- Closes the left or right side of an electronics box on a tapping arm and stiffens it.
- Main sheet: a U of 2 mm steel forming front wall, floor and roof. Inside, it is 280 mm high, and 204 mm deep from the front wall to the box's rear. The part's outer face ends level with the sheet's side edges.
- It is joined for good to wall, floor and roof.
- Rear: a removable lid, 1.2 mm thick, whose outer face is level with the box's rear. A foam strip 10 mm wide, squeezed to 2 mm, seals it against this part.
- Load: half of a 200 N push on the roof's middle.
- Keeps out chips and oil; painted together with the main sheet.
- 600 a year. One shape should serve both sides.

The panel needs an edge to join on three sides and a land for the seal on the fourth. Four flanges, all 15 mm and bent the same way, give both. The part becomes a shallow pan, symmetrical, so it fits left or right.

It is laser-cut and bent from 1.2 mm DC01. The flanges make this thin sheet stiff, and it takes the roof's load in its own plane. Steel can be spot-welded to the shell through the flanges before both are painted.

The pan is 280 mm high, to fill the space between floor and roof. Its depth is 204 - 1.2 - 2 = 200.8 mm, which leaves room for the lid and the squeezed foam. The rear flange is wide enough for the 10 mm strip beside the bend.

The corners stay open, so the flanges fold without meeting and need no corner welds. But each corner leaves a hole about 2.4 mm square, straight into the box, which would let in chips and oil. The two rear corners are open to the back as well: there the gap is a slot 2.4 mm wide and 15 mm long, between the rear flange's end and the roof or floor, and neither lid nor foam covers it. So all four holes, and both slots along their whole length, are filled with seam sealer after spot-welding and before painting, of a kind that stands the paint's baking. In the slots it ends level with the rear flange, to clear the lid.

The part in FreeCAD (millimetres):

```python
"""Box side."""

import math
import FreeCAD as App
import Part
from FreeCAD import Vector

BOX_L = 206
BOX_H = 284
SHELL_T = 2
PANEL_T = 1.2
SIDE_FLANGE = 15
LID_SEAL_GAP = 2
SIDE_L, PANEL_H = BOX_L - SHELL_T - LID_SEAL_GAP - PANEL_T, BOX_H - 2 * SHELL_T


def channel(width, height, t):
    """The section of a sheet bent to a U that stands on its outer face."""
    outer, inner = width / 2, width / 2 - t
    bend_x, bend_z = width / 2 - 2 * t, 2 * t
    outer_d, inner_d = 2 * t * math.sqrt(0.5), t * math.sqrt(0.5)

    def line(x1, z1, x2, z2):
        return Part.LineSegment(Vector(x1, 0, z1), Vector(x2, 0, z2)).toShape()

    def arc(x1, z1, x2, z2, x3, z3):
        return Part.Arc(Vector(x1, 0, z1), Vector(x2, 0, z2), Vector(x3, 0, z3)).toShape()

    return Part.Face(Part.Wire([
        line(-outer, height, -outer, bend_z),
        arc(-outer, bend_z, -bend_x - outer_d, bend_z - outer_d, -bend_x, 0),
        line(-bend_x, 0, bend_x, 0),
        arc(bend_x, 0, bend_x + outer_d, bend_z - outer_d, outer, bend_z),
        line(outer, bend_z, outer, height),
        line(outer, height, inner, height),
        line(inner, height, inner, bend_z),
        arc(inner, bend_z, bend_x + inner_d, bend_z - inner_d, bend_x, t),
        line(bend_x, t, -bend_x, t),
        arc(-bend_x, t, -bend_x - inner_d, bend_z - inner_d, -inner, bend_z),
        line(-inner, bend_z, -inner, height),
        line(-inner, height, -outer, height),
    ]))


def pan(length, width, flange):
    """A panel with four flanges and open corners; its outer face lies on z = 0."""
    channels = []
    for angle, across, along in ((0, length, width), (90, width, length)):
        amount = along / 2 - 2 * PANEL_T
        section = channel(across, flange, PANEL_T).translated(Vector(0, -amount, 0))
        bent = section.extrude(Vector(0, 2 * amount, 0))
        channels.append(bent.rotated(Vector(0, 0, 0), Vector(0, 0, 1), angle))
    return channels[0].fuse(channels[1]).removeSplitter()


def make_box_side():
    """Seam sealer fills its open corners after welding, before painting."""
    return pan(SIDE_L, PANEL_H, SIDE_FLANGE)


result = make_box_side()
Part.show(result)
```
